- Hinge pin for the joints of a small claw; every claw has nine, so 27,000 are needed a year.
- Each joint is a fork with a 3 mm blade in its slot. All holes are 4.1 mm.
- Measured from the fork's outer face where the pin goes in, the far side has a flat-bottomed recess, 5 mm wide, at 7.2 mm.
- An M2.5 × 4 button-head screw, head Ø4.7, closes the pin from that recess. Tightened fully, it must not squeeze the fork.
- The blade swings up to about 56° in its fork at each grab, oiled weekly.
- Load: up to 15 N steady, about 90 N estimated when the claw snaps shut.
- A repairer must be able to take it out with a hex key and pliers.

At 27,000 a year a plain headed pin is best struck from wire in one blow, then drilled and tapped. C10C heads well, and nickel keeps it from rusting between oilings.

The shank is Ø4, for 0.1 mm of play in the holes. It is 7.4 mm long, 0.2 mm more than the distance to the recess. The screw therefore tightens against the pin's own end, and the fork stays free however hard it is driven.

The head is Ø5.5 × 0.9, enough to stop the pin from passing through. Pliers hold it by its rim while the screw is turned. The M2.5 thread is 4.8 mm deep for the 4 mm screw, and the drilled hole ends about 1.3 mm short of the head's outer face.

Strength is no issue. Round the thread the section is still 7.7 mm², so 90 N shared by two shear planes gives 90 / (2 × 7.7) = 6 MPa. Pressure on the 3 mm blade is 90 / (4 × 3) = 7.5 MPa.

The part in CadQuery (millimetres):

```python
"""Pivot pin. Its head bears at z = 0; the tapped shank points up."""

import math
import cadquery as cq

PIN_D = 4
PIN_HEAD_D = 5.5
PIN_HEAD_H = 0.9
PIN_GRIP, PIN_PLAY = 7.2, 0.2  # the screw seats on the pin and leaves the fork free
PIN_TAP, PIN_DRILL = 4.8, 6.4
SMALL_M = 2.5
SMALL_CORE = 2.05
BREAK = 0.3
PIN_L = PIN_GRIP + PIN_PLAY


def drill_point(d):
    """Height of a 118 degree point."""
    return d / 2 / math.tan(math.radians(59))


def revolved(points):
    """A round piece about Z, from (radius, height) corners."""
    return cq.Workplane("XZ").polyline(points).close().revolve(360, (0, 0), (0, 1))


def blind_thread(m, core, tapped, drilled):
    """The room of a blind tapped hole that runs from z = 0 down."""
    return revolved([(0, 0), (m / 2, 0), (m / 2, -tapped), (core / 2, -tapped), (core / 2, -drilled), (0, -drilled - drill_point(core))])


def pin_profile():
    return [(0, -PIN_HEAD_H), (PIN_HEAD_D / 2 - BREAK, -PIN_HEAD_H), (PIN_HEAD_D / 2, BREAK - PIN_HEAD_H), (PIN_HEAD_D / 2, 0), (PIN_D / 2, 0),
            (PIN_D / 2, PIN_L - BREAK), (PIN_D / 2 - BREAK, PIN_L), (0, PIN_L)]


result = revolved(pin_profile()).cut(
    blind_thread(SMALL_M, SMALL_CORE, PIN_TAP, PIN_DRILL).translate((0, 0, PIN_L))
)
```
